Two of these hide the wall screws of a small indoor sensor, so 40,000 a year.

Each one closes an oval well, 11.8 x 7.6 mm with fully round ends and 3.3 mm deep. On the well's floor stands a pan head screw, head 5.5 mm across and 2.4 high, narrowing toward its top. The installer drills by hand, so the head may stand up to 1.05 mm off centre, along the well or across it.

The cap goes in with a thumb and must stay in when the unit is knocked. It comes out again with a fingernail, which gets under its edge through a notch 3 mm wide at the middle of one long side. The housing round the well allows a cap up to 10 mm wide.

A thumb fit that comes out with a nail calls for a soft part, so the cap is injection moulded in TPE. Its low dome, 13.4 x 9.2 mm and 1.3 high, covers the well's edge by 0.8 mm all round, and the nail lifts that rim. The dome's straight section stops where the round ends begin, 2.1 mm from the middle: if it ran on by 0.7 mm, it would leave a step of up to 0.05 mm in the rim.

A hollow skirt 2.8 mm deep goes into the well, 0.1 mm oversize. A tapered barb round it stands 0.2 mm a side beyond the well and does the gripping. It is shallow enough to strip from the mould, and a chamfer leads the skirt in.

A head that stands 1.05 mm off across the well would hit the skirt's long sides. These therefore stop 1.2 mm down, where the head has already narrowed, and only the round ends run to full depth.

The model, in OpenSCAD:

```openscad
// Screw cap.

$fn = 96;

INNER_DRAFT = 1;
CAP_L = 13.4;
CAP_W = 9.2;
CAP_H = 1.3;
WELL_L = 11.8;
WELL_W = 7.6;
SKIRT_H = 2.8;
SKIRT_SIDE_H = 1.2;  // its straight sides are short, to pass over a screw that stands off centre
SKIRT_WALL = 0.8;
SKIRT_GRIP = 0.1;
BARB = 0.2;  // a ring round the skirt grips the well
BARB_Z = 1;
BARB_H = 1;
BARB_ANGLE = 15;

EPS = 0.01;

// a slot along y that stands on z = 0 and narrows upwards by the taper
module slot(length, width, h, taper = 0) {
    hull()
        for (side = [-1, 1])
            translate([0, side * (length - width) / 2, 0])
                cylinder(h = h, r1 = width / 2, r2 = width / 2 - h * tan(taper));
}

module cap_hollow() {
    translate([0, 0, -SKIRT_H - EPS])
        slot(WELL_L - 2 * SKIRT_WALL, WELL_W - 2 * SKIRT_WALL, SKIRT_H + EPS, INNER_DRAFT);
}

module crown() {  // half the section of the low dome
    edge_x = CAP_W / 2 - 0.05;
    edge_z = CAP_H / 2;
    drop = CAP_H - edge_z;
    radius = (edge_x^2 + drop^2) / (2 * drop);
    angle = asin(edge_x / radius);
    steps = 16;
    polygon(concat(
        [[0, 0], [CAP_W / 2, 0]],
        [for (i = [steps:-1:0])
            let (a = angle * i / steps)
            [radius * sin(a), CAP_H - radius * (1 - cos(a))]]
    ));
}

module dome() {
    straight = (CAP_L - CAP_W) / 2;
    hull()
        for (side = [-1, 1])
            translate([0, side * straight, 0])
                rotate_extrude()
                    crown();
}

module skirt() {
    length = WELL_L + SKIRT_GRIP;
    width = WELL_W + SKIRT_GRIP;
    chamfer = SKIRT_WALL / 3;
    hull() {
        translate([0, 0, -SKIRT_H])
            slot(length - 2 * chamfer, width - 2 * chamfer, SKIRT_H);
        translate([0, 0, -SKIRT_H + chamfer])
            slot(length, width, SKIRT_H - chamfer + EPS);
    }
}

module barb() {
    translate([0, 0, -BARB_Z])
        mirror([0, 0, 1])
            slot(WELL_L + 2 * BARB, WELL_W + 2 * BARB, BARB_H, BARB_ANGLE);
}

difference() {
    union() {
        dome();
        skirt();
        barb();
    }
    cap_hollow();
    translate([-CAP_W / 2, -(WELL_L - WELL_W) / 2, -SKIRT_SIDE_H - SKIRT_H])
        cube([CAP_W, WELL_L - WELL_W, SKIRT_H]);
}
```
